Four of a banjo's strings, 0.58, 0.4, 0.3 and 0.25 mm thick from the bass side and pulling about 64 N each, are spaced and held at their height by the nut where the fretboard ends. It stands on the neck 6 mm below the fretboard's face, in a 5 mm gap between fretboard and peghead facing, on a neck 32 mm wide. The strings come from a bridge 671 mm away, where they lie 9.2 mm above the fretboard's face, must clear a first fret 1.1 mm high at 37.6 mm, and leave toward the tuners falling about 12 degrees; 2,000 nuts are needed a year.

At 2,000 a year I mould the nut in cream ABS, so that slots and height come out alike each time. It fills the gap, 32 x 5 mm, and rises 2.4 mm above the fretboard, with its top edges rounded at 0.8 mm for the hand.

The undersides of the strings lie 1.3 mm above the fretboard. By the first fret they have risen to 1.7 mm, which leaves 0.6 mm over it. The slots are 8.3 mm apart, so the outer strings stay about 3.5 mm inside the ends.

Each slot is a 60 degree V, which centres any of the four thicknesses. It falls 5 degrees toward the tuners, so the string leaves from a definite point at the front edge and doesn't buzz. The block is cored from below to walls of about 1.6 mm, which keeps its sides from sinking as it cools, and its sides have half a degree of draft. The top stays 2.9 mm thick, to leave over 1 mm under the deepest slot, so it can still sink a little between the slots.

CAD program (FreeCAD, mm):

```python
"""Nut."""

import math

import FreeCAD as App
import Part
from FreeCAD import Vector

BOARD_T = 6
NUT_X, NUT_W, NUT_T, NUT_H = 5.5, 32, 5, 2.4
STRING_D = (0.25, 0.58, 0.4, 0.3, 0.25)
NUT_PITCH = 8.3
NUT_STRING_Z = 1.3
VEE_FALL = 5
NUT_SLOTS = [NUT_X + (i - 1.5) * NUT_PITCH for i in range(4)]

X_AXIS = Vector(1, 0, 0)
Z_AXIS = Vector(0, 0, 1)


def vee(x, y, z, d):
    """A 60 degree groove that falls toward the tuner, so that a string of diameter d leaves it at its front edge y, z high."""
    profile = Part.makePolygon(
        [Vector(0, -1, 0), Vector(1.73, -1, 3), Vector(-1.73, -1, 3), Vector(0, -1, 0)]
    )
    groove = Part.Face(profile).extrude(Vector(0, 8, 0))
    return groove.rotated(Vector(), X_AXIS, -VEE_FALL).translated(Vector(x, y, z - d / 2))


def frustum(x1, y1, x2, y2, h):
    """A block on the XY plane, h high, with half sizes x1, y1 at the bottom and x2, y2 at the top."""
    wedge = Part.makeWedge(-x1, 0, -y1, -y2, -x2, x1, h, y1, y2, x2)
    return wedge.rotated(Vector(), X_AXIS, 90)


def round_top(solid, z, r):
    """Fillet all edges that lie at height z."""
    edges = [e for e in solid.Edges if all(abs(v.Z - z) < 1e-5 for v in e.Vertexes)]
    return solid.makeFillet(r, edges)


height = BOARD_T + NUT_H
inset = height * math.tan(math.radians(0.5))
nut = frustum(NUT_W / 2, NUT_T / 2, NUT_W / 2 - inset, NUT_T / 2 - inset, height)
nut = round_top(nut.translated(Vector(0, 0, -BOARD_T)), NUT_H, 0.8)

# cored from below
core_h = BOARD_T - 0.5
core_r = 1.8 / 2
core_top_r = core_r - core_h * math.tan(math.radians(1))
core_x = (NUT_W - 3.2) / 2 - core_r
half_cone = Part.makeCone(core_r, core_top_r, core_h, Vector(), Z_AXIS, 180)
right_end = half_cone.rotated(Vector(), Z_AXIS, -90).translated(Vector(core_x, 0, 0))
left_end = half_cone.rotated(Vector(), Z_AXIS, 90).translated(Vector(-core_x, 0, 0))
core = frustum(core_x, core_r, core_x, core_top_r, core_h)
core = core.multiFuse([right_end, left_end]).removeSplitter().Solids[0]
core = round_top(core.translated(Vector(0, 0, -BOARD_T)), -0.5, 0.5)
nut = nut.cut(core)

for x, d in zip(NUT_SLOTS, STRING_D[1:]):
    nut = nut.cut(vee(x - NUT_X, -NUT_T / 2, NUT_STRING_Z, d))

result = nut
Part.show(result)
```
